Where two coil heads of different phases lap at the end of a servo motor's stator, something has to keep them apart at 560 V and up to 140 C. The gap between them is 0.31 mm wide and, seen along the motor's axis with the coil's first slot at 0 degrees, runs from 43.1 mm radius at -11.5 degrees straight to 36.4 mm at -4.2 degrees, round the axis to 24.8 degrees, then straight to 29.7 mm at 33 degrees. The wires reach only to 42.945 and 29.855 mm radius, and a ring of film with an inner radius of 42.975 mm is pushed over the heads afterwards. The heads fill the space from 8.5 to 21 mm beyond the stack, the coil necks below are taped up to 8.5 mm, and resin fills everything afterwards; 27,000 are needed a year.

No bare wire of one phase may see the other, so the barrier has to fill the whole border and meet the tape on the necks. I make it 14 mm high, from 7 to 21 mm beyond the stack. That laps the tape by 1.5 mm and ends level with the heads.

Film of 0.25 mm leaves 0.03 mm on each side for resin. It is PET faced with fleece, class F, good for 140 C.

The shape is a strip about 34.4 mm long, cut by a steel-rule die and creased warm into its two bends with the arc between. Formed beforehand, it stays where it is put while the next coil is laid against it. The bends have a 0.5 mm radius so that the film doesn't crack. Each end stops 0.25 mm short of the gap's end, so nothing sticks out into the bore or toward the frame. The wires of the two phases face each other from about 0.3 mm inside the gap's ends, so the strip covers all of them. If it stopped 0.5 mm short, some 0.2 mm of them at both ends would have only enamel and resin between. Its outer corner, at 42.96 mm radius, just clears the ring of film. It can't run to the gap's full ends, because there it would stand 0.2 mm into that ring.

CAD program (build123d, mm):

```python
"""Phase barrier. A strip of film between two coils' heads. It laps the tape on their necks.

Z runs along the motor's axis, away from the stack; z = 0 is the strip's lower edge, 7 mm beyond the stack.
"""

import math
from build123d import *

SLOTS = 18
SLOT_PITCH = 360 / SLOTS
FILM = 0.25
COIL_NECK = 7
HEAD = 21
HEAD_INNER, HEAD_MIDDLE, HEAD_OUTER = 29.7, 36.4, 43.1  # radii that bound the two layers
OUTER_KNUCKLE = (4.2, 11.5)  # degrees by which a coil's outer end passes its slot, at the middle and at the rim
INNER_KNUCKLE = (4.8, 13)
BARRIER_BEND, BARRIER_SHORT = 0.5, 0.25  # the ends cover the last wires and just clear the ring of film round the heads


def polar(radius, angle):
    return radius * math.cos(math.radians(angle)), radius * math.sin(math.radians(angle))


def coil_border(turn=0):
    """The line between a coil's head and the one that it laps, from the outer rim to the inner."""
    return [(HEAD_OUTER, turn - OUTER_KNUCKLE[1]), (HEAD_MIDDLE, turn - OUTER_KNUCKLE[0]),
            (HEAD_MIDDLE, turn + SLOT_PITCH + INNER_KNUCKLE[0]), (HEAD_INNER, turn + SLOT_PITCH + INNER_KNUCKLE[1])]


def barrier_line():
    """The middle of a phase barrier: the coils' border, with its bends rounded and its ends short of the rims."""
    rim, first, second, bore = (Vector(*polar(*corner)) for corner in coil_border())
    with BuildLine() as line:
        Line(rim + (first - rim).normalized() * BARRIER_SHORT, first)
        RadiusArc(first, second, -HEAD_MIDDLE)
        Line(second, bore + (second - bore).normalized() * BARRIER_SHORT)
    return line.wire().fillet_2d(BARRIER_BEND, [line.vertices().sort_by_distance(corner)[0] for corner in (first, second)])


line = barrier_line()
with BuildPart() as barrier:
    with BuildSketch(Plane(line @ 0, x_dir=(0, 0, 1), z_dir=line % 0)):
        Rectangle(HEAD - COIL_NECK, FILM, align=(Align.MIN, Align.CENTER))
    sweep(path=line)

result = barrier.part
```
